- Keeps a steel clamp from touching the side of a transformer's laminated yoke. The core is earthed at one place only; a second contact could let current circulate.
- Datum: middle of the yoke's edge toward the coils; x along the yoke, y away from the coils, in mm.
- The yoke's face is 485 x 85. The clamp covers it and runs on past both ends; its back is flat over 67 of the 85, between its bends.
- A rod in an insulating sleeve of 10.5 outside passes through at x = 0, y = 58.
- M12 clamp bolts pass beyond the yoke's ends, at x = ±256.
- Coil blocks lie along the edge at y = 0, so nothing may stand out there.
- Three joints press on it with 10 kN each.
- The coils nearby reach 180 °C. Everything is dipped in varnish and baked.
- Yoke and clamp stand 3.2 apart.
- Two yokes with two faces each: 8,000 a year.

A flat strip between yoke and clamp is enough, if it stands heat and doesn't creep under pressure. The pressure is low, even on the flat of the clamp alone: 30,000 N / (485 x 67 mm) = 0.92 MPa. Glass-polyester laminate, ordered to class 220, takes that and the bake. Strip of 1/8 in stock, 3.18 mm, fills the gap; it is sawn to length and drilled in a jig.

It is 491 mm long, 3 mm more than the yoke at each end, because the clamp runs on there and could touch the corners of the sheets. Its ends still clear the M12 bolts by 4.5 mm. Its width is the yoke's 85 mm, so no edge lifts the coil blocks.

The one hole, 11 mm, lets the rod's sleeve pass with 0.5 mm to spare. It lies 15.5 mm off the strip's middle, so the strip has to go in with that side away from the coils.

CAD program (build123d, mm):

```python
"""Clamp insulation. Between yoke and clamp; +y points away from the coils.
Origin: the middle of one face, 42.5 further from the coils than the brief's datum."""

from build123d import *

LEG_W = 85
LEG_PITCH = 200
YOKE_L = 2 * LEG_PITCH + LEG_W
LAMINATE = 3.18  # 1/8 in glass polyester
INSULATION_LAP = 3
INSULATION_L = YOKE_L + 2 * INSULATION_LAP
YOKE_HOLE = 11
YOKE_ROD_RISE = 58  # from the yoke's edge toward the coils: behind the tip of the centre leg, where the flux is least
UP = (Align.CENTER, Align.CENTER, Align.MIN)

with BuildPart() as strip:
    Box(INSULATION_L, LEG_W, LAMINATE, align=UP)
    with Locations((0, YOKE_ROD_RISE - LEG_W / 2)):
        Hole(YOKE_HOLE / 2)

result = strip.part
```
